- Last gear and output shaft of a robot servo. Datum: lower end, z 0.
- Bearings: bore 6, inner ring 7.7 outside, at z 0 to 3 and 15.2 to 18.2. About 0.1 mm of end play.
- Driven by a 10-tooth pinion: module 0.5, 20°, shift +0.4, 11 mm away, teeth z 6.3 to 12.05. Ratio 3.4:1. Room radius 9.
- Another wheel passes above z 12.05, 3.76 mm from the axis.
- O-ring 6 x 1 at z 18.35 to 19.5.
- Horn: 25-tooth, 6 mm serration, tips on 5.5, from z 20.6 to 24.2; its M3 screw reaches 4.6 mm into the shaft.
- Magnet holder: 3.97 mm stem, 4 long, in the lower end.
- 2.74 N m at stall, plus 40 N across at z 23.6 and 20 N downward.
- 142 rpm, greased, 70 °C; 1,500 yearly.

With 322 N on the teeth at stall, a joint between wheel and shaft would be one more thing to slip, so gear, journals and spline are one piece of 420 stainless.

- The wheel has 34 teeth of module 0.5, shifted by -0.4. It is 17.6 mm across, 0.2 inside the room, and 5.3 wide, so its top stays under the passing wheel.
- The journals are 5.99 mm and slide through the bearings. A 7 mm collar between them carries thrust and leaves 0.1 of end play; R0.6 fillets join it to the wheel.
- The spline's tips are at 5.9 mm, thinner than the journal, so the O-ring and bearing pass over it. At its 5.3 root round the M3 thread, stall gives about 104 MPa in torsion.
- The lower bore takes the magnet holder's stem.

The shaft is turned, splined, hobbed, hardened on the teeth and ground on both journals. The collar is below the tooth roots, so the hob runs clear.

CAD program (FreeCAD, mm):

```python
"""Output gear. Gear, journals and spline in one piece; the lower end is z = 0."""

import math
import FreeCAD as App
import Part
from FreeCAD import Vector

HORN_Z = 46.4
HORN_T = 3
HUB_H = 2
HORN_WEB = 1.4
SPLINE_TEETH = 25
SPLINE_D = 6
SPLINE_L = 3.5
SPLINE_TIP_D = 5.9
SPLINE_ROOT_D = 5.3
VEE_ANGLE = 90
M3 = 3
PITCH = {M3: 0.5}
LEAD_IN, SMALL_LEAD_IN = 0.3, 0.2


class Gear:
    def __init__(self, module, teeth, shift, thinned):
        self.module = module
        self.teeth = teeth
        self.shift = shift
        self.thinned = thinned  # its half of the mesh's backlash

    @property
    def pitch_d(self):
        return self.module * self.teeth

    @property
    def tip_d(self):
        return self.pitch_d + 2 * self.module * (1 + self.shift)

    @property
    def root_d(self):
        return self.pitch_d - 2 * self.module * (DEDENDUM - self.shift)


PRESSURE_ANGLE = 20
SHIFT = 0.4
CLOSE = 0.015
DEDENDUM, HOB_TIP_R = 1.25, 0.38  # in modules
OUTPUT_WHEEL = Gear(0.5, 34, -SHIFT, CLOSE)
OUTPUT_WHEEL_W = 5.3
END_PLAY = 0.05
WELL_Z = 28.8
CEILING_Z = 41
OUTPUT_WHEEL_Z = 32.1
BEARING_W = 3
SHAFT_D = 5.99
COLLAR_D, COLLAR_R, SHAFT_THREAD_L = 7, 0.6, 5.5
SHAFT_Z, COLLAR_TOP_Z = WELL_Z - BEARING_W, CEILING_Z - 2 * END_PLAY  # the collar floats between the two inner rings
SHAFT_TOP_Z = HORN_Z + HORN_T + HUB_H - HORN_WEB
STEM_D = 4
STEM_SEAT_L = 4.6
SHAFT_BORE_D = 3.8
SHAFT_BORE_L = 15
Z_AXIS = Vector(0, 0, 1)


def polar(r, degrees):
    return Vector(r * math.cos(math.radians(degrees)), r * math.sin(math.radians(degrees)), 0)


def half_tooth(gear, r):
    """Half the angle that an involute tooth takes at radius r."""
    alpha = math.radians(PRESSURE_ANGLE)
    here = math.acos(min(1, gear.pitch_d / 2 * math.cos(alpha) / r))
    thickness = gear.module * (math.pi / 2 + 2 * gear.shift * math.tan(alpha)) - gear.thinned
    return math.degrees(thickness / gear.pitch_d + math.tan(alpha) - alpha - math.tan(here) + here)


def root_fillet(gear):
    """(radius, angle from the middle of the gap) along the fillet that the hob's rounded tip leaves, from the root up."""
    alpha, pitch_r, tip_r = math.radians(PRESSURE_ANGLE), gear.pitch_d / 2, HOB_TIP_R * gear.module
    sunk = pitch_r - gear.root_d / 2 - tip_r
    aside = gear.module * (math.pi / 4 - DEDENDUM * math.tan(alpha)) - tip_r * (1 - math.sin(alpha)) / math.cos(alpha) + gear.thinned / 2
    points = []
    for normal in map(math.radians, (90, 65, 45, 30, PRESSURE_ANGLE)):
        ray = sunk / math.sin(normal) + tip_r
        u, v = ray * math.cos(normal), pitch_r - ray * math.sin(normal)
        points.append((math.hypot(u, v), math.degrees(math.atan2(u, v) - (sunk / math.tan(normal) - aside) / pitch_r)))
    return points


def spline(points):
    curve = Part.BSplineCurve()
    curve.interpolate(points)
    return curve.toShape()


def arc(r, start, size):
    return Part.Arc(polar(r, start), polar(r, start + size / 2), polar(r, start + size)).toShape()


def teeth_outline(gear):
    """Involute teeth, the first on +x."""
    tip, step = gear.tip_d / 2, 360 / gear.teeth
    blend = [(r, step / 2 - angle) for r, angle in root_fillet(gear)]
    (root, at_root), foot = blend[0], blend[-1][0]
    flank = [blend[-1], *[(r, half_tooth(gear, r)) for r in (foot + (tip - foot) * part for part in (0.15, 0.4, 0.7))], (tip, half_tooth(gear, tip))]
    edges = []
    for middle in (k * step for k in range(gear.teeth)):
        for curve in (blend, flank):
            edges.append(spline([polar(r, middle - angle) for r, angle in curve]))
        edges.append(arc(tip, middle - flank[-1][1], 2 * flank[-1][1]))
        for curve in (flank, blend):
            edges.append(spline([polar(r, middle + angle) for r, angle in reversed(curve)]))
        edges.append(arc(root, middle + at_root, step - 2 * at_root))
    return Part.Face(Part.Wire(edges))


def around(shape):
    """Copies of a shape, one for each of the spline's teeth."""
    return [shape.rotated(Vector(0, 0, 0), Z_AXIS, k * 360 / SPLINE_TEETH) for k in range(SPLINE_TEETH)]


def section(corners):
    """The half section of a turned piece, from (diameter, height) corners."""
    points = [Vector(d / 2, 0, z) for d, z in corners]
    return Part.Face(Part.makePolygon(points + points[:1]))


def rims(part, d):
    """A part's circular edges of one diameter, from the lowest up."""
    circles = [e for e in part.Edges if isinstance(e.Curve, Part.Circle) and math.isclose(e.Curve.Radius, d / 2)]
    return sorted(circles, key=lambda e: e.CenterOfMass.z)


top, collar, collar_top = SHAFT_TOP_Z - SHAFT_Z, WELL_Z - SHAFT_Z, COLLAR_TOP_Z - SHAFT_Z
spline_z, vee_depth = top - SPLINE_L, (SPLINE_D - SPLINE_ROOT_D) / 2
half_width = vee_depth * math.tan(math.radians(VEE_ANGLE / 2))

shaft = section([(0, 0), (SHAFT_D - 2 * SMALL_LEAD_IN, 0), (SHAFT_D, SMALL_LEAD_IN), (SHAFT_D, collar), (COLLAR_D, collar),
                 (COLLAR_D, collar_top), (SHAFT_D, collar_top), (SHAFT_D, spline_z - 2 * LEAD_IN), (SPLINE_TIP_D, spline_z - LEAD_IN),
                 (SPLINE_TIP_D, top - LEAD_IN), (SPLINE_TIP_D - 2 * LEAD_IN, top), (0, top)]).revolve(Vector(0, 0, 0), Z_AXIS, 360)
wheel = teeth_outline(OUTPUT_WHEEL).extrude(Vector(0, 0, OUTPUT_WHEEL_W))
shaft = shaft.fuse(wheel.translated(Vector(0, 0, OUTPUT_WHEEL_Z - SHAFT_Z)))
shaft = shaft.makeFillet(COLLAR_R, rims(shaft, COLLAR_D)[1:-1])

# The vees between the spline's teeth, one on +x
root_r = SPLINE_ROOT_D / 2
apex = Vector(root_r, 0, spline_z)
vee = Part.Face(Part.makePolygon([apex, Vector(root_r + vee_depth, -half_width, spline_z),
                                  Vector(root_r + vee_depth, half_width, spline_z), apex]))
shaft = shaft.cut(around(vee.extrude(Vector(0, 0, SPLINE_L))))

# The vees run out on the cutter's cone
run_out = Part.makeCone(0, half_width, vee_depth, Vector(0, 0, 0), Z_AXIS, 180)
run_out.Placement = App.Placement(apex, App.Rotation(Vector(0, -1, 0), Vector(0, 0, -1), Vector(1, 0, 0), "ZXY"))
shaft = shaft.cut(around(run_out))

shaft = shaft.cut(Part.makeCylinder(M3 / 2, SHAFT_THREAD_L, Vector(0, 0, top - SHAFT_THREAD_L)))
shaft = shaft.cut(Part.makeCylinder((M3 - PITCH[M3]) / 2, top))
shaft = shaft.cut(Part.makeCylinder(SHAFT_BORE_D / 2, SHAFT_BORE_L))
shaft = shaft.cut(Part.makeCylinder(STEM_D / 2, STEM_SEAT_L))

result = shaft
Part.show(result)
```
